Design the body that joins the two end brackets of a servo motor, 113 mm apart, and holds its stator. From the front joint face, the steel stator core, 120.09 across and 55 long, starts at 19 and is shrunk in hot; it reacts 14.4 N m and may heat the body by over 70 K. Each bracket enters with a 121.96 mm spigot, 5.5 long, with an O-ring; a 3 mm dowel stands 4 mm out of the rear one at (-29.5, 58).

Four M5 bolts pass at (-37, 57) and each quarter turn. Four M8 screws with 13 mm heads must slide past at (±51.3, ±51.3), and all must stay inside a 130 mm square. On top, a 39.5 mm square socket base is centred at 91, with M3 screws at ±14.7; a grommet for a 21 x 11 slot sits at 97, an M4 earth screw at 80.3 and an M4 stator set screw at 54. IP65; 20,000 a year.

Everything outside runs straight from end to end, so I extrude it in 6063-T6, saw it to 113 and bore it. The section is a cross, 129 over faces 87 wide, which frees the corners for the M8 screws. A sharp inside corner would lie 61.5 mm from the axis and leave 0.5 mm over the 122 bore; the R6 root makes that 3.0. Hollows in the lobes that hold no bolt save metal.

The bore is 118 as extruded, and a ring of it stays as the stator's shoulder at 19. The seat is 120, for 0.09 mm of shrink. Aluminium outgrows steel by 0.0013 mm per kelvin here, so that grip is gone after 68 K. A recess 30 long and 0.12 deep between two lands therefore takes epoxy, cured while the body is hot.

The top face stays flat over the middle 42 mm, between its grooves, for the socket base. Its M3 threads get about 5 mm of wall or more. They break through, so they must be sealed with thread lock. So must the M4 set screw: its hole breaks through too, outside the socket base.

The part in CadQuery (millimetres):

```python
"""Housing. Z runs to the rear from the front joint face, and Y points up.

Stations named _X count from the motor's mounting face, 18 in front of that joint face.
"""

import math
import cadquery as cq

BODY = 129
HALF = BODY / 2
FACE_W = 87  # flat between two corner reliefs
RELIEF_R, EDGE_R = 6, 1.5
GROOVE_W, GROOVE_DEPTH, GROOVE_R = 4, 2.2, 0.5
GROOVE_FIRST, GROOVE_PITCH, GROOVES = 23.5, 5.5, 3
TIE_AT = (-37, 57)  # first of four tie bolts, in a pinwheel
HOUSING_X, HOUSING_L = 18, 113
CORE_X, SHEET, SHEETS = 37, 0.5, 110
CORE_L = SHEET * SHEETS
CORE_END = CORE_X + CORE_L
POWER_X = 109
EXTRUDED_BORE, TIE_VOID, LOBE_WALL = 118, 6, 2.2
REGISTER, STATOR_SEAT, SHOULDER_L = 122, 120, 5
SEAT_RELIEF = (1.5, 0.3)  # at the stator's shoulder
BOND_BAND, BOND_DEPTH = (12.5, 42.5), 0.12  # recess for epoxy between the seat's two lands, from the shoulder
WINDOW, WINDOW_X = (21, 11), 115  # the power plug passes through it and its grommet
EARTH_X = 98.3
LOCK_X = 72
LOCK_M = 4
DOWEL_AT = (-29.5, 58)
DOWEL_L = 8
DOWEL_IN = 4
DOWEL_CLEAR = 3.4
SHELL_HOLES = 29.4


def around(x, y):
    """Four points, a quarter turn apart about the origin."""
    return [(x, y), (-y, x), (-x, -y), (y, -x)]


TIES = around(*TIE_AT)
SHELL_SCREWS = around(SHELL_HOLES / 2, SHELL_HOLES / 2)


def reach(edge):
    """An upright edge's smaller and larger distance from the two middle planes."""
    c = edge.Center()
    return sorted((abs(c.x), abs(c.y)))


def frame():
    """The cross-shaped, grooved body."""
    w = FACE_W / 2
    middles = [side * (GROOVE_FIRST + k * GROOVE_PITCH) for k in range(GROOVES) for side in (-1, 1)]
    return (
        cq.Workplane("XY")
        .rect(BODY, FACE_W)
        .extrude(HOUSING_L)
        .union(cq.Workplane("XY").rect(FACE_W, BODY).extrude(HOUSING_L))
        .pushPoints([(x, y) for x in (-HALF, HALF) for y in middles])
        .rect(2 * GROOVE_DEPTH, GROOVE_W)
        .pushPoints([(x, y) for x in middles for y in (-HALF, HALF)])
        .rect(GROOVE_W, 2 * GROOVE_DEPTH)
        .cutBlind(HOUSING_L)
        # groove corners
        .edges("|Z")
        .filter(lambda e: reach(e)[0] < w - 1)
        .fillet(GROOVE_R)
        # outer corners of the four sides
        .edges("|Z")
        .filter(lambda e: reach(e)[0] > w - 0.01 and reach(e)[1] > HALF - 0.01)
        .fillet(EDGE_R)
        # corner reliefs
        .edges("|Z")
        .filter(lambda e: reach(e)[0] > w - 0.01 and reach(e)[1] < w + 0.01)
        .fillet(RELIEF_R)
    )


def housing_bore():
    """The bored profile (radius, z), from the rear face to the front one."""
    r, seat, raw = REGISTER / 2, STATOR_SEAT / 2, EXTRUDED_BORE / 2
    shoulder, lead = CORE_X - HOUSING_X, CORE_END - HOUSING_X + 10
    first, last = [shoulder + z for z in BOND_BAND]
    relief_l, relief_depth = SEAT_RELIEF
    return [
        (r + 0.5, HOUSING_L),
        (r, HOUSING_L - 1.4),
        (r, lead + 2.8),
        (seat, lead),
        # the recess in the stator's seat
        (seat, last + 0.3),
        (seat + BOND_DEPTH, last),
        (seat + BOND_DEPTH, first),
        (seat, first - 0.3),
        # the relief at the shoulder
        (seat, shoulder + relief_l),
        (seat + relief_depth, shoulder + relief_l),
        (seat + relief_depth, shoulder),
        (raw, shoulder),
        (raw, shoulder - SHOULDER_L),
        (r, shoulder - SHOULDER_L - 2),
        (r, 1.4),
        (r + 0.5, 0),
    ]


def lobe_pocket(first, last, top, inner, r=1.1):
    """A hollow in the upper side's corner, between x = first and last, from radius inner up to y = top."""
    return (
        cq.Workplane("XY")
        .center((first + last) / 2, top - HALF / 2)
        .rect(last - first, HALF)
        .extrude(HOUSING_L)
        .cut(cq.Workplane("XY").circle(inner).extrude(HOUSING_L))
        .edges("|Z")
        .fillet(r)
    )


housing_void = lobe_pocket(
    GROOVE_FIRST + 2, FACE_W / 2 - LOBE_WALL, HALF - GROOVE_DEPTH - LOBE_WALL, REGISTER / 2 + LOBE_WALL
)
bore = (
    cq.Workplane("XZ")
    .polyline([(0, HOUSING_L), *housing_bore(), (0, 0)])
    .close()
    .revolve(360, (0, 0), (0, 1))
)

housing = frame().pushPoints(TIES).circle(TIE_VOID / 2).cutBlind(HOUSING_L)
for k in range(4):
    housing = housing.cut(housing_void.rotate((0, 0, 0), (0, 0, 1), 90 * k))
housing = housing.cut(bore)

# The upper side; its own x runs along the shaft.
on_top = cq.Workplane(cq.Plane(origin=(0, HALF, 0), xDir=(0, 0, 1), normal=(0, 1, 0)))
housing = (
    housing.copyWorkplane(on_top)
    .pushPoints([(WINDOW_X - HOUSING_X, 0)])
    .slot2D(WINDOW[0], WINDOW[1], 90)
    .cutBlind(-8)
    .pushPoints([(POWER_X - HOUSING_X + x, y) for x, y in SHELL_SCREWS])
    .cskHole(3, 3 + 2 * 0.2, 90, depth=9)
    .pushPoints([(EARTH_X - HOUSING_X, 0), (LOCK_X - HOUSING_X, 0)])
    .cskHole(LOCK_M, LOCK_M + 2 * 0.2, 90, depth=9)
)

housing = (
    housing.copyWorkplane(cq.Workplane("XY", origin=(0, 0, HOUSING_L)))
    .pushPoints([DOWEL_AT])
    .hole(DOWEL_CLEAR, DOWEL_L - DOWEL_IN + 1)
)

result = housing
```
